Two long members run under a drone's belly plate. They stiffen it below the batteries, carry a fairing and offer places to fix accessories. 80 a year.

Datum: the aircraft's centre on the plate's underside; y lengthwise, x outward. The right-hand member is described; the left is the same part turned half round.

- M4 bolts come down through the plate at x = 68, y = ±120 and ±220. At x = 68, y = ±70 the fairing's M4 screws pass up into nuts on the plate. All are tightened fully.
- The fairing hangs at y = ±70, its top 20 mm under the plate.
- Cross members butt against the inner side at x = 55.
- Screw heads, 5.7 mm across, stand under the plate at (92, ±105), (92, ±190) and (78.5, ±252.5).
- Accessories use 3.5 mm tapping screws in the outer side at y = −206, −109, 21 and 54.
- Each of two batteries, near y = ±170, puts 36 N on the member in a hard landing.
- Salt air.

The fairing sets a height of 20 mm. From the cross members at x = 55, a 30 mm width reaches x = 85 and stays 4 mm clear of the nearest screw heads. Box section in 6061, 30 x 20 x 1.5 mm, gives this shape with only sawing and drilling, and anodising protects it.

Bending hardly matters. Held at its ends, with 36 N acting 78 mm from each, it sees 2.8 N m and less than 5 MPa. Bolt tension is the harder case, as it would squeeze the thin walls together. So each bolt hole is 8.1 mm in the upper wall and 4.5 mm in the lower. A spacer sleeve drops in from above, stands on the lower wall and takes the clamping force.

The length of 496 mm ends just short of the last screw heads. Four 2.8 mm pilot holes in the outer wall take the tapping screws.

The model, in CadQuery:

```python
"""Rail. The origin is the middle of the section at mid-length: x = 70 from the aircraft's centre and 10 mm under the plate; z points up."""

import cadquery as cq

CLEAR = {3: 3.4, 4: 4.5, 5: 5.5, 6: 6.6}
RAIL, RAIL_WALL, RAIL_X, RAIL_L = (30, 20), 1.5, 70, 496
RAIL_BOLT_X = 68
RAIL_BOLTS = (120, 220)
SIDE_SCREWS, SIDE_HOLES, SIDE_PILOT = (-206, -109), (21, 54), 2.8  # pilot holes for accessories in each rail's outer wall
CRUSH_HOLE = 8.1
KEEL_BOLT_Y = 70


rail = (
    cq.Workplane("XZ")
    .rect(*RAIL)
    .rect(RAIL[0] - 2 * RAIL_WALL, RAIL[1] - 2 * RAIL_WALL)
    .extrude(RAIL_L / 2, both=True)
)
rail = (
    rail.copyWorkplane(cq.Workplane("XY", origin=(0, 0, RAIL[1] / 2)))
    .pushPoints([(RAIL_BOLT_X - RAIL_X, s * y) for s in (-1, 1) for y in (KEEL_BOLT_Y, *RAIL_BOLTS)])
    .cboreHole(CLEAR[4], CRUSH_HOLE, RAIL_WALL)
)
rail = (
    rail.copyWorkplane(cq.Workplane("YZ", origin=(RAIL[0] / 2, 0, 0)))
    .pushPoints([(y, 0) for y in SIDE_SCREWS + SIDE_HOLES])
    .hole(SIDE_PILOT, RAIL_WALL)
)

result = rail
```
